In a spot turn, a mower's front axle sends 114 N m about the vertical through the tail of one 8 mm steel end plate into the lift arm, and the plate is weak there because of a 25 mm motor hole; we need a brace between that tail and the lower cross tube, 20 a year. From the wheel axis, the 22 mm tube lies 58 mm back and 15 mm down, square to the plate's inner face, and the tail runs back to 156 mm with its lower edge 33 mm down and a 20 mm corner radius. A 42 mm motor stands on the same face, 91.7 mm back and 1.6 mm down, and must stay free.

A moment about the vertical is best met by a plate lying level. Across the bare plate at the motor hole it would give about 340 MPa: 114 N m over roughly 31 mm of height, 8 mm thick. The brace bridges that section.

It is a triangle of 4 mm mild steel, laser-cut, 70 mm along the tube and 85 mm along the tail. Spread over 85 mm, the moment is a pair of forces of about 1.3 kN, light work for the welds.

Its top lies 24.5 mm below the wheel axis, 1.9 mm under the motor. That leaves 4.5 mm of tail beneath it for a weld. It ends at 148.5 mm. From 136 mm on, the tail's rounded corner eats into those 4.5 mm and leaves nothing at the brace's end, so the last 12.5 mm are welded on top, where the motor is no longer in the way. The inner corner is cut off by 6 mm to clear the weld between tube and plate, and the tips are blunt at 5 mm so that they do not burn away.

The model, in CadQuery:

```python
"""Gusset. The origin is on the end plate's inner face, 63.5 mm behind the wheel axis and 24.5 mm below it, where the top face meets the tube.
x runs along the tube, y back along the tail, z up."""

import cadquery as cq

KNUCKLE_T = 12
GUSSET_ALONG = 70
GUSSET_BACK = {-1: 85, 1: 55}
GUSSET_T = 4
GUSSET_TIP = {-1: 5, 1: KNUCKLE_T + 6}  # this brace takes the values at -1; those at 1 are not used here

end = -1

result = (
    cq.Workplane("XY")
    .polyline([(6, 0), (GUSSET_ALONG, 0), (GUSSET_ALONG, 5), (GUSSET_TIP[end], GUSSET_BACK[end]), (0, GUSSET_BACK[end]), (0, 6)])
    .close()
    .extrude(-GUSSET_T)
)
```
